A tracked robot levels itself on four jacks, and this wall across each end of its hull holds two of them. From the centre line and the ground, each jack stands 480 mm out with its axis 45 mm beyond the wall's outer face, pushes up with 10 kN, and has four M10 threads 38 mm to either side of its axis at heights of 300 and 540 mm. The hull's sides, 600 mm apart over their outer faces, butt against the wall's inner face, a belly plate meets it at 230 mm, a cross beam lies on it at 638 mm, the end cover's flanks pass 545 mm out, cables cross in 32 mm grommets 265 mm out and 395 mm up, and 24 walls a year are needed for outdoor use.

The jacks stand 180 mm outboard of the hull's sides, so the wall works as a cantilever at both ends. A flat plate on edge does this well. In 10 mm S235, 408 mm high at the hull, 10 kN × 180 mm gives 1.8 kN·m and only about 6 MPa. The jack's axis is 50 mm from the middle of the plate's thickness, so it also twists the plate with 500 N·m. In free twist that is 3 × 500,000 / (408 × 10²) = 37 MPa of shear, but the hull's sides hold so short a plate, and it bends as well. If bending took it all, the two rows of jack screws, 240 mm apart, would push and pull with 2,083 N, each on half the height: 6 × 2,083 × 180 / (204 × 10²) = 110 MPa. That is about half of S235's yield strength of 235 MPa, so I add no ribs.

The wall is 1,091 mm wide, so its ends meet the inside of the flared cover and can be welded there. Its lower edge is level at 230 mm between the hull's sides and rises to 260 mm at the ends. The eight jack holes are 11 mm clearance holes, so the screws go in from behind the wall. With the two 32 mm cable holes they are all laser-cut, and the part needs no bending or machining.

The model, in CadQuery:

```python
"""End wall, drawn lying flat: x counts from the centre line, y is the height above the ground, and z = 0 is the inner face."""

import math
import cadquery as cq

CLEAR = {3: 3.4, 4: 4.5, 5: 5.5, 6: 6.6, 8: 9, 10: 11, 12: 13.5, 16: 17.5, 20: 22}  # ISO 273 medium


def grid(us, vs):
    return [(u, v) for u in us for v in vs]


def both(size):
    return -size, size


def mirrored(half):
    """An outline that is symmetric about its v axis, from the corners of one half."""
    return half + [(-u, v) for u, v in reversed(half)]


SKIN = 2
HALF_LENGTH = 1110
HULL_X = 300
HULL_T = 10
HULL_TOP = 638
CORNER_X = 535
FLARE = 7
SHELL_T = 3
END_WALL_Y = 975
END_WALL_HALF = (
    CORNER_X
    + (HALF_LENGTH - END_WALL_Y - HULL_T) * math.tan(math.radians(FLARE))
    - (SKIN + SHELL_T) / math.cos(math.radians(FLARE))
)
JACK_X = 480
JACK_HOLES = grid(both(38), (300, 540))
WALL_GLAND = (265, 395)
GLAND_HOLE = 32


def make_end_wall():
    return (
        cq.Workplane("XY")
        .polyline(mirrored([(HULL_X, 230), (END_WALL_HALF, 260), (END_WALL_HALF, HULL_TOP)]))
        .close()
        .extrude(HULL_T)
        .pushPoints(grid(both(WALL_GLAND[0]), WALL_GLAND[1:]))
        .circle(GLAND_HOLE / 2)
        .cutBlind(HULL_T)
        .pushPoints([(x + u, z) for x in both(JACK_X) for u, z in JACK_HOLES])
        .circle(CLEAR[10] / 2)
        .cutBlind(HULL_T)
    )


result = make_end_wall()
```
